- Shows the hour on a large open wall clock, read from across a room against numerals that begin 180 mm from the axis. The minute hand reaches 260 mm and has a tail of 98 mm; 193 mm out it swells to 27 mm round a diamond opening of 28 x 16 mm. The two must not be confused.
- Datum: the front of a 7.5 mm flange on a brass hub. A 6 mm neck rises from it, and its end is formed over the hand.
- The minute hand's back is 3.5 mm in front of the datum. A turning gear lies 8.3 mm behind it.
- The hub grips its pipe by friction, and at worst slips at 6 mN m. The hand's own weight must stay well below that in every position.
- Indoors, 20,000 a year.

Weight is the limit here. In 0.61 mm aluminium the hand weighs about 4.2 g, with its centre of mass 74 mm out, so it pulls with 4.2 x 74 = 310 g mm, or 3 mN m. That is half the hub's worst grip. Steel of the same thickness would pull with 9 mN m and slip.

I blank and pierce it from 5052-H32 sheet in one stroke and paint it black. It reaches 200 mm, 20 mm into the numerals and 60 mm short of the minute hand.

The blade is about 14 mm wide near the hub and swells to 28 mm at 142 mm out, round a diamond opening of 30 x 18 mm. The opening takes weight off far from the axis. The minute hand has nearly the same diamond, so this one is told apart by its length, 60 mm less, and by having no tail. The tip is 2 mm wide, over three thicknesses, so it blanks cleanly. A 26 mm disc surrounds the 6.1 mm hole for the neck.

CAD program (CadQuery, mm):

```python
"""Hour hand."""

import cadquery as cq

HAND_T = 0.61
NECK_HOLE = 6.1
HOUR_HUB_R = 13
HOUR_EDGE = [(0, 7), (55, 6.7), (105, 5.5), (125, 7.5), (142, 14), (158, 6), (175, 2.2), (187, 1.4), (200, 1)]
HOUR_DIAMOND = (142, 30, 18)


def hand_blank(edge, hub_r, diamond):
    lower = [(x, -y) for x, y in reversed(edge)]
    outline = cq.Workplane("XY").moveTo(*edge[0])
    for n in range(1, len(edge), 2):
        outline = outline.threePointArc(edge[n], edge[n + 1])
    outline = outline.lineTo(*lower[0])
    for n in range(1, len(lower), 2):
        outline = outline.threePointArc(lower[n], lower[n + 1])
    blade = outline.close().extrude(HAND_T).edges("|Z").edges(">X").fillet(0.6)

    hub = cq.Workplane("XY").circle(hub_r).extrude(HAND_T)

    x, length, width = diamond
    opening = (
        cq.Workplane("XY")
        .polyline([(x - length / 2, 0), (x, -width / 2), (x + length / 2, 0), (x, width / 2)])
        .close()
        .extrude(HAND_T)
        .edges("|Z")
        .fillet(0.5)
    )
    return blade.union(hub).cut(opening)


hand = (
    hand_blank(HOUR_EDGE, HOUR_HUB_R, HOUR_DIAMOND)
    .faces(">Z")
    .workplane(origin=(0, 0, 0))
    .hole(NECK_HOLE)
)

result = hand
```
